A removable tub hangs under the head of an underwater vehicle. Four small pieces on the head's belly each take one of its screws.
- The belly is a painted ABS skin, 3.5 mm thick. At each piece it slopes 28 degrees across the vehicle, rising outboard.
- The tub's wall is nearly upright there, 4 mm thick, and at the screw passes 0.5 to 0.7 mm outboard of the piece.
- One M4 x 10 countersunk screw comes in level through that wall, 6 mm below the belly.
- Inboard there is 9 mm of room before an opening in the belly.
- On deck the vehicle rests on the tub. Each piece may then be pressed up against the belly with 60 N, or 180 N in a hard set-down.
- Always wet, in seawater; the screw is undone often.
- 120 a year.

The belly's skin is too thin to tap and the screw passes below it, so the thread needs a block of its own. I saw it from 6 mm stainless flat bar, 15 mm long and 10 mm high at its middle, and bond it under the belly. Stainless 316 stands seawater, and its thread survives frequent use better than plastic would.

The upper end is cut at 28 degrees, so the whole end lies on the slope with an even layer of glue. The set-down load comes up the tub's wall and in by the screw. The wall's middle is up to 3 + 0.7 + 2 = 5.7 mm off the joint's middle, so the load presses the glue together outboard but pulls it open inboard. Of 180 N, 159 N stand square to the slope, which on 102 mm² is 1.6 MPa of pressure; the lever's 180 × 5.7 = 1026 N mm on 15 × 6.8² / 6 = 116 mm³ add or take off 8.8 MPa. That leaves 7.2 MPa of pull at the inboard edge. A methacrylate glue holds about 10 MPa on bare, roughened ABS, but paint may let go sooner, so I sand the paint off there before bonding. Even then the glue holds only 1.4 times the pull, so before the first batch I bond one piece to a scrap of the skin, soak it in seawater and press it with 180 N through a screw and a piece of the tub's wall.

The M4 thread runs right through, 6 mm below the belly. The screw has at most 10 − 4 − 0.5 = 5.5 mm left to enter, so it nearly fills the thread and doesn't stick out behind.

The part in CadQuery (millimetres):

```python
"""Chin lug. The origin is the middle of the sloped, bonded end; x runs along the vehicle, y down from the belly and z outboard, along the screw."""

import math
import cadquery as cq

CHIN_SCREW_DROP = 6
CHIN_SCREW = 4  # M4, tapped through; threads are plain, at their major diameter
CHIN_LUG = (15, 6, 10)
CHIN_LUG_SLOPE = 28


def make_chin_lug():
    length, thickness, height = CHIN_LUG
    half = thickness / 2
    rise = half * math.tan(math.radians(CHIN_LUG_SLOPE))
    return (
        cq.Workplane("YZ")
        .polyline([(rise, -half), (height, -half), (height, half), (-rise, half)])
        .close()
        .extrude(length / 2, both=True)
        .faces(">Z")
        .workplane(origin=(0, CHIN_SCREW_DROP, half))
        .hole(CHIN_SCREW)
    )


result = make_chin_lug()
```
